- The lower plate of a four-post pedestal, which carries a robot arm on a trolley.
- Datum: the pedestal's centre; x forward, y to the far side. The deck ends at x = 152 and y = 182.
- It lies flat on a 10 mm aluminium deck with M6 threads at x ±83, y ±130.
- Four Ø30 posts stand on it at ±113, each with an M8 thread in its end.
- A cable comes up at x 24, y 119, through a grommet with a Ø26 collar 2 mm high.
- A 3 mm cover plate hangs on the face y = 142 and needs one M5 fixing there, at x = -102, 7.5 mm above the deck.
- The arm's peak moment is 204 N m, in any direction. 50 a year.

The moment is modest: over the closer screw spacing it pulls each M6 with 204 / 0.166 / 2 = 614 N. The fixings set the thickness. An M5 thread drilled into the edge wants metal above and below, and 15 mm leaves 5 each way. It also takes the posts' M8 countersinks, 5 mm deep, with 10 mm left above.

So I cut a 284 mm square from 15 mm 6061 plate by laser, then countersink it from both sides. The posts' screws go in from below and must be flush, since the plate lies on the deck. The M6 screws go in from above, clear of the posts for a driver.

The cable's hole is Ø28 and clears the grommet's collar by 1 mm all round, with 9 mm of metal left to the edge. The front edge has a notch 45 mm deep and 150 wide, and the near edge two M6 threads. Anodising is enough against damp.

The model, in CadQuery:

```python
"""Pedestal base."""

import cadquery as cq

PITCH = {2: 0.4, 2.5: 0.45, 3: 0.5, 4: 0.7, 5: 0.8, 6: 1, 8: 1.25, 10: 1.5}
CLEAR = {2.5: 2.9, 3: 3.4, 4: 4.5, 5: 5.5, 6: 6.6, 8: 9, 10: 11}
SUPPLY_WAY = (872, 297)
SMALL_WAY_D = 20
ARM_AT, PEDESTAL, PEDESTAL_T = (848, 178), 284, 15
PILLAR_PITCH = 226
PEDESTAL_BOLTS = (166, 260)
EDGE_HOLES = (-66, -8, 68)
NOTCH = (45, 150)
APRON_LEG = (-112, -72)


def facing(at, normal):
    """A workplane through a point; its x runs along X."""
    return cq.Workplane(cq.Plane(origin=at, xDir=(1, 0, 0), normal=normal))


def tapped(body, plane, spots, m, depth):
    """Blind threads, drilled three pitches deeper."""
    return (
        body.copyWorkplane(plane)
        .pushPoints(spots)
        .hole(m, depth)
        .copyWorkplane(plane)
        .pushPoints(spots)
        .hole(m - PITCH[m], depth + 3 * PITCH[m])
    )


h, (depth, width) = PEDESTAL / 2, NOTCH
top = facing((0, 0, PEDESTAL_T), (0, 0, 1))
bottom = facing((0, 0, 0), (0, 0, -1))

base = (
    cq.Workplane("XY")
    .polyline([
        (-h, -h), (h, -h), (h, -width / 2), (h - depth, -width / 2),
        (h - depth, width / 2), (h, width / 2), (h, h), (-h, h),
    ])
    .close()
    .extrude(PEDESTAL_T)
)
base = base.edges("|Z").edges("<<X[1]").fillet(20)
base = base.edges("|Z").edges("<X or >X").fillet(3)

base = (
    base.copyWorkplane(top)
    .rarray(*PEDESTAL_BOLTS, 2, 2)
    .cskHole(CLEAR[6], 2 * 1.12 * 6, 90)
    .copyWorkplane(bottom)
    .rarray(PILLAR_PITCH, PILLAR_PITCH, 2, 2)
    .cskHole(CLEAR[8], 2 * 1.12 * 8, 90)
    .copyWorkplane(top)
    .pushPoints([(SUPPLY_WAY[0] - ARM_AT[0], SUPPLY_WAY[1] - ARM_AT[1])])
    .hole(SMALL_WAY_D + 8)
)
base = tapped(base, facing((0, h, PEDESTAL_T / 2), (0, 1, 0)), [(APRON_LEG[0] + 10, 0)], 5, 10)
base = tapped(base, facing((0, -h, PEDESTAL_T / 2), (0, -1, 0)), [(x, 0) for x in EDGE_HOLES[::2]], 6, 12)

result = base
```
